This part sits between a robot's tool face and the aluminium crosspiece of a gripper, a slotted profile 60 mm wide and 20 mm thick, and must centre itself on the robot and fix its angle. The tool face is 63 mm in diameter, with a central recess 31.5 mm wide and 6.2 mm deep, four M6 threads on a 50 mm circle at 45°, and a 6 mm pin on the same circle at 270° that stands 8.5 mm proud; the screws come through 6.6 mm holes in the crosspiece. A jammed gripper can twist the joint with 91 N m, the hall is dry, and 1,000 parts are needed a year.

The crosspiece has no seat for the robot's recess or pin, so a disc between them provides both. It is turned from 6061 and matches the tool face at 63 mm.

The pin sets its thickness: 9 mm takes the 8.5 mm and keeps the tip clear of the crosspiece. A spigot 31.46 mm wide and 4 mm high centres the disc without reaching the recess's floor.

Since the spigot already centres it, the pin only fixes the angle. It runs in a slot 6.04 mm wide with 0.6 mm of room toward the axis, so the two cannot fight. If the pin took the whole twist, it would press on the slot with 91 / 0.025 = 3.6 kN, or 71 MPa, which 6061-T6 bears.

The pin doesn't reach the crosspiece, which lies on the disc's plain back. Its screw holes leave it 0.3 mm of play, or 0.7° of turn, so it is set square before the screws are tightened. From then on friction holds the twist there. At a coefficient of 0.15 this takes 91 / (0.15 × 0.025) = 24 kN, or 6.1 kN a screw; M6 screws of class 8.8, tightened to 9 N m, give about 7.5 kN each.

Four 6.6 mm holes pass the screws, and a 20 mm bore lightens the middle.

CAD program (FreeCAD, mm):

```python
"""Gripper adapter."""

import math
import FreeCAD as App
import Part
from FreeCAD import Vector

DOWN = Vector(0, 0, -1)
CLEARANCE = {2: 2.4, 3: 3.4, 4: 4.5, 5: 5.5, 6: 6.6, 8: 9}
LEAD_IN = 0.5
SLIP = 0.04
DOWEL_FLOAT = 0.6  # radial room of the robot's pin in the disc's slot
ISO_SPIGOT_R = 31.5
ISO_RECESS_R = 15.75
ISO_BOLT_R = 25
ISO_PIN = 6
ADAPTER = 9


def polar(r, angle, z=0):
    return Vector(r * math.cos(math.radians(angle)), r * math.sin(math.radians(angle)), z)


def spaced(count, first=0):
    return [first + k * 360 / count for k in range(count)]


def outline(points):
    """A closed outline."""
    corners = [Vector(x, 0, z) for x, z in points]
    return Part.Face(Part.makePolygon(corners + corners[:1]))


def dowel_slot(d, r, angle):
    """The spigot centres the disc. The robot's pin only clocks it, so its slot runs toward the axis."""
    x = DOWEL_FLOAT / 2
    y = (d + SLIP) / 2
    slot = Part.Face(Part.Wire([
        Part.LineSegment(Vector(-x, -y, 0), Vector(x, -y, 0)).toShape(),
        Part.Arc(Vector(x, -y, 0), Vector(x + y, 0, 0), Vector(x, y, 0)).toShape(),
        Part.LineSegment(Vector(x, y, 0), Vector(-x, y, 0)).toShape(),
        Part.Arc(Vector(-x, y, 0), Vector(-x - y, 0, 0), Vector(-x, -y, 0)).toShape(),
    ]))
    slot.Placement = App.Placement(polar(r, angle), App.Rotation(Vector(0, 0, 1), angle))
    return slot


def iso_bolts(z):
    return [polar(ISO_BOLT_R, a, z) for a in spaced(4, 45)]


def adapter_section():
    spigot = ISO_RECESS_R - SLIP / 2
    return [
        (10, -ADAPTER),
        (ISO_SPIGOT_R - LEAD_IN, -ADAPTER),
        (ISO_SPIGOT_R, -ADAPTER + LEAD_IN),
        (ISO_SPIGOT_R, -LEAD_IN),
        (ISO_SPIGOT_R - LEAD_IN, 0),
        (spigot, 0),
        (spigot, 4 - LEAD_IN),
        (spigot - LEAD_IN, 4),
        (10, 4),
    ]


def adapter_slot():
    return dowel_slot(ISO_PIN, ISO_BOLT_R, -90)


adapter = outline(adapter_section()).revolve(Vector(0, 0, 0), Vector(0, 0, 1), 360)
for p in iso_bolts(0):
    adapter = adapter.cut(Part.makeCylinder(CLEARANCE[6] / 2, ADAPTER, p, DOWN))
adapter = adapter.cut(adapter_slot().extrude(DOWN * ADAPTER))

result = adapter
Part.show(result)
```
